Standing on a desktop arm's turntable, this part carries the shoulder servo and the pivot opposite it, on a level axis 30.5 mm above its own underside and 6.5 mm behind the turntable's axis. Four M3 screws on a 14 mm circle hold it down round a central screw that needs a key from above; the servo (case 40 x 20.5 mm and 27 mm deep below its ears, shaft 10 mm from one end, ear holes on 48 x 10 mm) seats 14 mm right of the turntable's axis, the pivot's M3 screw enters 15.5 mm left of it, and two 5 mm posts join both sides at the servo's rear ear screws. The upper arm's 2 mm cross sheet, its inner face 21.9 mm from the level axis and its rear edge 8.7 mm behind it with the arm level, swings over this part from 20 degrees below level in front to 20 above level behind, and must clear it. Fixed M3 screw heads on a 34 mm square round the axis rise 2 mm above the underside and must be cleared in turning, both drives stall at 2.5 N m, and 1,000 are needed a year.

Two supports on one axis over a small foot make a U, laser cut from 2 mm 5052 and bent twice. Between its outer faces it is 29.5 mm wide, so the servo's end clears the far wall by 0.5 mm.

The servo lies in an open notch, sloping 33 degrees down to the front. Its side seats on the notch's floor, with 0.15 mm of play at each end. The pivot's thread in the far wall is drilled after bending, in a jig that locates in the notch, so both ends of the axis line up. Two countersunk holes there take the posts' screws, and the posts close the U into a frame. Both walls and their bends are cut back behind, so the upper arm's cross sheet swings past them and over the foot with just over 2 mm to spare.

The turntable's torque reaches the servo's front ear through the near bend. I let that bend run 5 mm further out and end in a quarter round, which avoids a sharp corner and clears the fixed screw heads. A 6.5 mm hole in the foot passes the central screw's head.

CAD program (build123d, mm):

```python
"""Shoulder bracket."""

from math import cos, radians, sin, sqrt
from build123d import *

T = 2.0  # the sheet
BEND_R = 2.0  # inside radius of one thickness, the least for 5052 on the brake
BEND = BEND_R + T  # from an outer face to the end of its bend
M2 = 2.0
M3 = 3.0
M3_CLEAR = 3.4
KEY_HOLE = 6.5  # passes the head of the turntable's central screw
SUNK_HEAD = {M2: 3.8, M3: 5.5}  # ISO 7046
SINK_PLAY = 0.1  # a countersink is so much wider than its head
SHOULDER_BACK, SHOULDER_Z = 6.5, 83.0
SERVO_L, SERVO_W = 40.0, 20.5
SERVO_NOSE = 10.0  # shaft to the near end of the case
SERVO_MID = SERVO_L / 2 - SERVO_NOSE
EAR_PITCH = (48.0, 10.0)
EAR_HOLES = [(SERVO_MID + i * EAR_PITCH[0] / 2, j * EAR_PITCH[1] / 2) for i in (-1, 1) for j in (-1, 1)]
SERVO_CORNER = 1.2
NOTCH_PLAY = 0.15  # at each end of the servo, whose side seats on the notch's floor: the notch, not the ears' holes, sets it in line with the pivot
HORN_R = 7.0  # four holes on a circle of 14
BASE_HORN_TURN = 45.0
SEAT_Y = -14.0  # outer face of the near wall, which carries the servo
BACK_Y = 15.5  # outer face of the far wall, which carries the pivot
BASE_H = 44.5
BEARING_W = 7.0
SEAT_DEPTH = 1.0
BEARING_Z = BASE_H - SEAT_DEPTH
DISC_Z = BEARING_Z + BEARING_W
BRACKET_Z = DISC_Z + T
SERVO_TILT = 33.0  # of the shoulder servo, down to the front
BRACKET_BACK, BRACKET_NEAR_FRONT, BRACKET_FAR_FRONT = -3.5, 14.5, 14.0
POST_FLARE = 5.0  # the near bend runs out so far under the near wall's front upright, in a quarter round that clears the fixed screw heads
POST_END = 17.5  # the servo's shaft to the end of the near wall's upright under its rear ear


def outline(corners):
    """A closed outline through (x, y) or (x, y, corner radius)."""
    with BuildSketch() as sketch:
        with BuildLine():
            Polyline([c[:2] for c in corners], close=True)
        make_face()
        for x, y, *radius in corners:
            if radius:
                fillet(sketch.vertices().sort_by_distance((x, y, 0))[0], radius[0])
    return sketch.sketch


def bend_section(centre, one_way, other_way):
    """The quarter ring of a bend, between the outward directions of its two legs."""
    with BuildSketch(Plane(centre, x_dir=one_way, z_dir=Vector(one_way).cross(Vector(other_way)))) as ring:
        Circle(BEND)
        Circle(BEND_R, mode=Mode.SUBTRACT)
        Rectangle(BEND, BEND, align=Align.MIN, mode=Mode.INTERSECT)
    return ring.sketch


def across(y):
    """The plane of a wall; its sketches are extruded toward -y."""
    return Plane.XZ.offset(-y)


def horn_holes(turn=0.0):
    return [(HORN_R * cos(radians(turn + a)), HORN_R * sin(radians(turn + a))) for a in range(0, 360, 90)]


def sink_d(thread):
    return SUNK_HEAD[thread] + SINK_PLAY


def by_shoulder_servo(along, up, *radius):
    """A corner of the shoulder bracket, from its place along and above the tilted servo."""
    c, s = cos(radians(SERVO_TILT)), sin(radians(SERVO_TILT))
    return (-SHOULDER_BACK + along * c + up * s, SHOULDER_Z - BRACKET_Z - along * s + up * c, *radius)


TIE_HOLES = [by_shoulder_servo(*hole) for hole in EAR_HOLES[:2]]

near, far = SEAT_Y + BEND, BACK_Y - BEND
rear, front, floor = -SERVO_NOSE - NOTCH_PLAY, SERVO_L - SERVO_NOSE + NOTCH_PLAY, -SERVO_W / 2
post_top, post_front = 9.5, 2 * SERVO_MID + POST_END
with BuildPart() as bracket:
    with BuildSketch():  # foot
        add(outline([(BRACKET_BACK, near), (BRACKET_NEAR_FRONT, near), (BRACKET_NEAR_FRONT, 0, 10), (BRACKET_FAR_FRONT, far), (BRACKET_BACK, far),
                     (-9.5, far, 4), (-9.5, near, 4)]))
        Circle(KEY_HOLE / 2, mode=Mode.SUBTRACT)
        with Locations(*horn_holes(BASE_HORN_TURN)):
            Circle(M3_CLEAR / 2, mode=Mode.SUBTRACT)
    extrude(amount=T)
    # near bend; its flared end is cut square to the sheet, so the cut widens from the bend's axis outward
    extrude(bend_section((BRACKET_BACK, near, BEND), (0, -1, 0), (0, 0, -1)), amount=BRACKET_NEAR_FRONT + POST_FLARE - BRACKET_BACK, dir=(1, 0, 0))
    for drop in (BEND_R / 2, BEND + BEND_R):
        with BuildSketch(Plane((BRACKET_NEAR_FRONT + POST_FLARE, near, BEND - drop), x_dir=(1, 0, 0), z_dir=(0, 1, 1))):
            Ellipse(POST_FLARE, drop * sqrt(2))
    loft(mode=Mode.SUBTRACT)
    # near wall, with the servo's open notch between two uprights
    with BuildSketch(across(SEAT_Y + T)):
        add(outline([(BRACKET_BACK, BEND), (21, BEND, 2), by_shoulder_servo(post_front, post_top, 1.5), by_shoulder_servo(front, post_top, 1),
                     by_shoulder_servo(front, floor, SERVO_CORNER), by_shoulder_servo(rear, floor, SERVO_CORNER), by_shoulder_servo(rear, post_top, 1),
                     by_shoulder_servo(-POST_END, post_top, 2), by_shoulder_servo(-POST_END, -10, 4), by_shoulder_servo(-8, -17.5, 4),
                     (BRACKET_BACK, 8, 2)]))
        with Locations(*[by_shoulder_servo(*hole) for hole in EAR_HOLES]):
            Circle(M3_CLEAR / 2, mode=Mode.SUBTRACT)
    extrude(amount=T)
    # far wall, with the pivot's thread and the countersunk holes for the 5 mm posts' screws
    extrude(bend_section((BRACKET_BACK, far, BEND), (0, 1, 0), (0, 0, -1)), amount=BRACKET_FAR_FRONT - BRACKET_BACK, dir=(1, 0, 0))
    with BuildSketch(across(BACK_Y)):
        add(outline([(BRACKET_BACK, BEND), (BRACKET_FAR_FRONT, BEND), (BRACKET_FAR_FRONT, 20, 8), by_shoulder_servo(4, post_top, 6),
                     by_shoulder_servo(-18.5, post_top, 4.5), by_shoulder_servo(-18.5, -post_top, 4.5), (BRACKET_BACK, 12, 4)]))
        with Locations(by_shoulder_servo(0, 0)):
            Circle(M3 / 2, mode=Mode.SUBTRACT)
    extrude(amount=T)
    with Locations(*[Plane((x, BACK_Y, z), z_dir=(0, 1, 0)) for x, z in TIE_HOLES]):
        CounterSinkHole(M3_CLEAR / 2, sink_d(M3) / 2, depth=T, counter_sink_angle=90)

result = bracket.part
```
